- Names twenty control terminals for the installer, in two rows of ten.
- The terminal block stands just above the label's place. It is 38.1 mm wide, with its ways at 3.81 mm pitch.
- Place: a flat plastic ledge on the front of a drive. From the block's middle it runs 22 mm to the left, where a screw recess begins, and 25 mm to the right. It is 18 mm high, and its outer edge is rounded by 1 mm.
- Control wires run down across it and may rub.
- Dry indoor air, warmed by the drive.
- One per drive, 20,000 a year.

Each name should stand under its own terminal, so the block's 38.1 mm sets the length: 40 mm reaches past the outermost screws at both ends. A height of 15 mm gives each row 7.5 mm and stays off most of the rounded edge.

Polyester (PET) stands rubbing by wires better than paper and keeps its size when warm. At 0.1 mm it lies flat and gives a wire no edge to catch on. The corners are rounded to 1.5 mm, because a square corner is where a label starts to peel. It is die cut from printed, adhesive-backed stock.

The part in FreeCAD (millimetres):

```python
"""Control label."""

import FreeCAD as App
import Part
from FreeCAD import Vector

LABEL = (40, 15)
LABEL_T = 0.1
radius = 1.5

length, width = LABEL
blank = Part.makeBox(length, width, LABEL_T, Vector(-length / 2, -width / 2, 0))
corners = [e for e in blank.Edges
           if abs(e.Vertexes[0].Z - e.Vertexes[-1].Z) > LABEL_T / 2]

result = blank.makeFillet(radius, corners)
Part.show(result)
```
